- Covers the lower rear opening of a wafer dryer. The inner joints of the water, nitrogen and air inlets are reached through this opening. It must come off while every line to the building stays connected.
- Heights are from the floor; sideways sizes are from the middle, seen from behind.
- Below it a fixed plate carries the water, gas, air, drain and exhaust lines. That plate ends at 215 mm, but a tongue round the drain and exhaust pipes rises to 415 mm. The tongue is 110 mm wide, centred 32 mm to the left.
- Above, the next cover begins at 500.5 mm. Both neighbours are white PP, 10 mm thick, and 540 mm wide.
- Steel posts stand behind it, with M5 threads 240 mm to each side at 260 and 415 mm. The screws have 15 mm washers and are 4.9 mm high with them.
- It carries only itself. Allow 20 K of warming and splashes from inside.
- 40 a year.

A panel with holes round the pipes would be trapped by them. This one has a notch open at the bottom, 111 mm wide and 200 mm high, that straddles the fixed plate's tongue. With four screws out it pulls straight back, and no line is touched. It clears the plate below by 0.5 mm, and the notch's corners have a radius of 8 mm.

I rout it from 10 mm PP sheet, so that it lies flush with its neighbours and shrugs off splashes. It weighs about 1.2 kg, which one person can lift away.

PP grows more than the steel stand: between the posts' screws, 480 × 20 × 0.00013 = 1.2 mm for 20 K. Holes of 9 mm leave 2 mm round each M5 screw for this and for errors in the welded stand. The 19 mm recesses are 5 mm deep, enough to sink washer and head. The edges of its outer face have a 1 mm chamfer.

The part in build123d (millimetres):

```python
"""Service panel. Comes off without touching a line, and lays the inlets' inner joints open.

Seen from behind, x runs to the right from the middle, and y up from the cabinet's lower edge, 70 above the floor. The outer face is z = 0.
"""

from math import radians, sin
from build123d import *

WIDTH = 540
SKIRT = 70  # floor to the cabinet's lower edge
SHEET = 10
EDGE = 1  # chamfer round the panels
JOINT = 0.5  # gap between panels
FLOAT_HOLE = 9  # lets a PP panel grow on the welded stand
FLOAT_SINK = 19
REAR_SEAM = 500
UTILITY_SEAM = 215
UTILITY_TONGUE = (110, 415, 8)  # round the drain and exhaust pipes: width, top, corner radius
TROUGH_ANGLE = 11
DRAIN_R = 169
TUBE = 40
REAR_SCREW_ZS = (110, 185, 260, 415, 570, 645, 720)
INSIDE = WIDTH / 2 - SHEET
POST_X = INSIDE - TUBE / 2
DRAIN_X = DRAIN_R * sin(radians(TROUGH_ANGLE))
PX, NX, PY, NY, PZ, NZ = (1, 0, 0), (-1, 0, 0), (0, 1, 0), (0, -1, 0), (0, 0, 1), (0, 0, -1)
SIDES = (-1, 1)
CUT = Mode.SUBTRACT


def at(x, y, z=0, way=PZ):
    """A place whose z points along way; on an upright face its y points up."""
    return Location(Plane((x, y, z), x_dir={PX: PY, NX: NY, PY: NX}.get(way, PX), z_dir=way))


def spots(points, z=0, way=PZ):
    return [at(x, y, z, way) for x, y in points]


def on(frame, places):
    return [frame * place for place in places]


UTILITY_HOLES, SERVICE_HOLES, COVER_POST_HOLES = ([(side * POST_X, z) for side in SIDES for z in zs] for zs in (REAR_SCREW_ZS[:2], REAR_SCREW_ZS[2:4], REAR_SCREW_ZS[4:]))


def drill(places, d, depth):
    with Locations(*places):
        Cylinder(d / 2, depth, align=(Align.CENTER, Align.CENTER, Align.MAX), mode=CUT)


def floating_holes(places, through=SHEET):
    drill(places, FLOAT_HOLE, through)
    drill(places, FLOAT_SINK, through - SHEET / 2)


def break_edges(part, size, end=-1):
    """Chamfers all edges of the top face, or with end=0 of the bottom face."""
    chamfer(part.edges().group_by(Axis.Z)[end], size)


def rear_panel(edge, gap):
    """A panel from the height edge to the stepped seam of the utility plate, which it clears by gap."""
    wide, top, r = UTILITY_TONGUE
    seam = [(side * (wide / 2 + gap) - DRAIN_X, z + gap) for side in SIDES for z in (UTILITY_SEAM, top)[::-side]]
    corners = [(-WIDTH / 2, edge), (-WIDTH / 2, UTILITY_SEAM + gap), *seam, (WIDTH / 2, UTILITY_SEAM + gap), (WIDTH / 2, edge)]
    with BuildSketch() as outline:
        Polygon(*[(x, z - SKIRT) for x, z in corners], align=None)
        fillet(outline.vertices().filter_by(lambda v: abs(v.X) < INSIDE), r)
    extrude(outline.sketch, SHEET, dir=NZ)


with BuildPart() as part:
    rear_panel(REAR_SEAM, JOINT)
    break_edges(part, EDGE)
    floating_holes(on(Pos(0, -SKIRT), spots(SERVICE_HOLES)))

result = part.part
```
